- Purpose: joins a robot's crank to the bearing in the lower arm beside it, so that the two share their radial load. The crank swings; no torque passes.
- Datum: floor of a 100 mm recess in the crank. From it a 60 mm bore runs 53 mm through the crank.
- A reducer's boss closes the recess 7 mm above the datum.
- Bearing: spherical roller, 50 × 90 × 28 mm. Its inner ring lies from 64 to 92 mm below the datum and must be held endways.
- The way to the bearing is an 82 mm hole.
- After joining, only the bearing's end can be reached.
- Radial load: up to 50 kN at the bearing's middle.
- 300 a year.

The load acts 25 mm beyond the crank's face, so this is a short cantilever. At that face the 60 mm shank, bored for its end thread, sees 50,000 × 25 / 20,900 = 60 MPa. At the shoulder of the 50 mm seat, where an undercut leaves 49.4 mm, it is 50,000 × 14 / 11,500 = 61 MPa.

It is turned from heat-treated 42CrMo4, and both seats are ground. The shank is 0.06 mm over its bore and is pressed in from the recess. A head 72 mm across and 6 mm thick stops it at depth and leaves 1 mm under the reducer's boss.

The step from 60 to 50 mm locates the inner ring. An M20 thread in the free end takes a screw and washer that draw the ring on. The journal ends 0.5 mm short of the ring's face, so the washer clamps the ring and not the journal.

No grinding wheel can leave a sharp inside corner, so each ground seat has an undercut at its shoulder, 2.5 mm wide and 0.3 mm deep, with a 0.8 mm radius. The bearing ring's own chamfer clears that radius. Under the head, a radius would ride on the edge of the crank's bore and hold the head off the recess's floor. There the undercut also goes 0.3 mm into the head's face; otherwise its radius would still stand 0.2 mm below that face at the bore's edge. The head still seats on a ring 2.5 mm wide.

The part in CadQuery (millimetres):

```python
"""Crank journal. Pressed into the crank, it runs in the lower arm's bearing, through which the two share their radial loads. Its end screw and washer draw the inner ring on, up to the shoulder."""

import math
import cadquery as cq

LEAD_IN = 1
PRESS = 0.06
SEAT = 0.01  # k6, added to a shaft under a bearing
PITCH = {3: 0.5, 4: 0.7, 5: 0.8, 6: 1, 8: 1.25, 10: 1.5, 12: 1.75, 16: 2, 20: 2.5, 24: 3}
TAP_DRILL = {3: 2.5, 4: 3.3, 5: 4.2, 6: 5, 8: 6.8, 10: 8.5, 12: 10.2, 16: 14, 20: 17.5, 24: 21}
PILOT_LENGTH = 8
HUB_FACE = 130  # the output face of the crank's reducer; this and SUPPORT_Z are measured from the robot's middle plane
SUPPORT_BEARING = (50, 90, 28)
SUPPORT_Z = 23
SUPPORT_END = SUPPORT_Z + SUPPORT_BEARING[2]
JOURNAL_D = 60
JOURNAL_HEAD = (72, 6)
JOURNAL_THREAD = 45
UNDERCUT = (2.5, 0.3, 0.8)  # at a ground seat's shoulder: width, depth and radius


def drill_depth(size, depth):
    return depth + math.ceil(3 * PITCH[size])


JOURNAL_SEAT = HUB_FACE - PILOT_LENGTH - JOURNAL_HEAD[1] - 1
JOURNAL_END = SUPPORT_Z + 0.5 - JOURNAL_SEAT

width, depth, radius = UNDERCUT
slope = depth / math.tan(math.radians(15))
shoulder = SUPPORT_END - JOURNAL_SEAT
bearing_r = (SUPPORT_BEARING[0] + SEAT) / 2
press_r = (JOURNAL_D + PRESS) / 2
head_r, head_top = JOURNAL_HEAD[0] / 2, JOURNAL_HEAD[1]

journal = (
    cq.Workplane("XZ")
    .moveTo(0, JOURNAL_END)
    # bearing seat, with an undercut at its shoulder
    .lineTo(bearing_r - LEAD_IN, JOURNAL_END)
    .lineTo(bearing_r, JOURNAL_END + LEAD_IN)
    .lineTo(bearing_r, shoulder - width)
    .lineTo(bearing_r - depth, shoulder - width + slope)
    .lineTo(bearing_r - depth, shoulder - radius)
    .tangentArcPoint((radius, radius))
    # press seat; its undercut also goes into the head's face
    .lineTo(press_r - LEAD_IN, shoulder)
    .lineTo(press_r, shoulder + LEAD_IN)
    .lineTo(press_r, -width)
    .lineTo(press_r - depth, -width + slope)
    .lineTo(press_r - depth, depth - radius)
    .tangentArcPoint((radius, radius))
    .lineTo(press_r + width - slope, depth)
    .lineTo(press_r + width, 0)  # clears the edge of the crank's bore
    # head
    .lineTo(head_r - LEAD_IN, 0)
    .lineTo(head_r, LEAD_IN)
    .lineTo(head_r, head_top - LEAD_IN)
    .lineTo(head_r - LEAD_IN, head_top)
    .lineTo(0, head_top)
    .close()
    .revolve(360, (0, 0, 0), (0, 1, 0))
)

# blind tapped hole: the thread at its major diameter, and the tap drill's hole under it
journal = journal.faces("<Z").workplane().hole(20, JOURNAL_THREAD)
journal = journal.faces("<Z").workplane().hole(TAP_DRILL[20], drill_depth(20, JOURNAL_THREAD))

result = journal
```
